This part closes the underside of a leg press's front half against hands, and carries two fan-cooled braking resistors with their bracket and hood, about 3 kg. From a datum on the centreline at the front screws, it hangs under two frame tubes by M4 screws at x 0, y ±231, and under a cross tube at x 632, y ±150; the hood needs M4 threads at x 143 and 403, y ±125, and an M5 earth screw goes at x 562, y 8. A rib ends at x −33, an electrics tray starts at x 683, the castors' sills start at x 22 outside y ±235, the castors reach in to y ±210 with their wheels turned outward and to about ±202 with them inward, and the warm air must leave downward below the resistors, centred at x 262, y ±55; 150 a year.

Only 3 kg hang here, so a flat sheet of 1.5 mm 5052 aluminium is enough, and laser cutting makes it in one operation without a bend.

The castors set the outline. The sheet is 410 mm wide, 5 mm clear of them when their wheels are turned outward, and widens to 500 mm only over its first 49 mm, ahead of the sills, to reach the outer tubes. With the wheels turned so, it drops out between the castors. It stops 4 mm short of the rib and of the tray, too narrow for a finger.

Four 6.6 mm holes for M4 screws take up the welded frame's errors; thick washers cover them. Sixteen slots of 80 x 6 mm let the air out under the resistors. The sheet is too thin to tap, so the hood's and earth screw's holes are 6 and 7 mm, for rivet nuts.

CAD program (build123d, mm):

```python
"""Front floor.

x runs from the machine's nose: the brief's datum is at x 143, y 0. The face at z 1.5 is the upper one, against the tubes.
"""

from build123d import *

HALF, SKIN = 255, 2  # the housing's half width and sheet thickness
PIVOT_X = 775
TUBE = (80, 40)
MAIN_X = (125, 2125)
FRAME_GAP = 2  # between the frame and the housing's sides
FRAME_HALF = HALF - SKIN - FRAME_GAP
MAIN_Y = FRAME_HALF - TUBE[1] / 2
CROSS_X = (PIVOT_X, 1200, 1610, 2020)
RIVET_NUT = {4: (6, 10), 5: (7, 11)}  # hole and length; they give tube and sheet a full thread
FLOOR_T = 1.5
FLOOR_HALF = 205
FRONT_FLOOR = (114, 822)
FLOOR_EAR = 40
FLOOR_SCREW_Y = 150
FLOOR_HOLE = 6.6
FLOOR_EARTH = (705, 8)
SHROUD_X = (256, 576)
SHROUD_HALF = 114
SHROUD_FOOT = 18
VENT, VENTS = (80, 6), [(x, s * y) for x in (345, 465) for y in (7, 21, 35, 49) for s in (-1, 1)]
CUT = Mode.SUBTRACT


def holes(spots, d, depth=None, on=Plane.XY):
    """Holes that go down from a plane; without a depth, right through."""
    with Locations(*[on.location * Pos(*s) for s in spots]):
        Hole(d / 2, depth)


EAR_X = (MAIN_X[0] + 18, MAIN_X[1] - 18)  # where the floors' ears are screwed to the main tubes
FRONT_FLOOR_SCREWS, REAR_FLOOR_SCREWS = ([(x, s * y) for x, y in [(ear, MAIN_Y), *[(x, FLOOR_SCREW_Y) for x in tubes]] for s in (-1, 1)]
                                         for ear, tubes in zip(EAR_X, (CROSS_X[:1], CROSS_X[1:])))


def floor(span, end, screws):
    """Closes the underside, so that no hand reaches a belt, a screw or a terminal; its outer end spans the whole housing."""
    ear = abs(screws[0][0] - end) + FLOOR_EAR / 2
    with BuildPart() as sheet:
        with BuildSketch():
            with Locations((sum(span) / 2, 0)):
                RectangleRounded(span[1] - span[0], 2 * FLOOR_HALF, 4)
            with Locations((end + (ear if end == span[0] else -ear) / 2, 0)):
                RectangleRounded(ear, 2 * FRAME_HALF - 2, 4)
        extrude(amount=FLOOR_T)
        holes(screws, FLOOR_HOLE)
    return sheet.part


SHROUD_SCREWS = [(x, s * (SHROUD_HALF + SHROUD_FOOT - 7)) for x in (SHROUD_X[0] + 30, SHROUD_X[1] - 30) for s in (-1, 1)]

with BuildPart() as sheet:
    add(floor(FRONT_FLOOR, FRONT_FLOOR[0], FRONT_FLOOR_SCREWS))
    holes(SHROUD_SCREWS, RIVET_NUT[4][0])
    holes([FLOOR_EARTH], RIVET_NUT[5][0])
    with BuildSketch():
        with Locations(*VENTS):
            SlotOverall(*VENT)
    extrude(amount=FLOOR_T, mode=CUT)

result = sheet.part
```
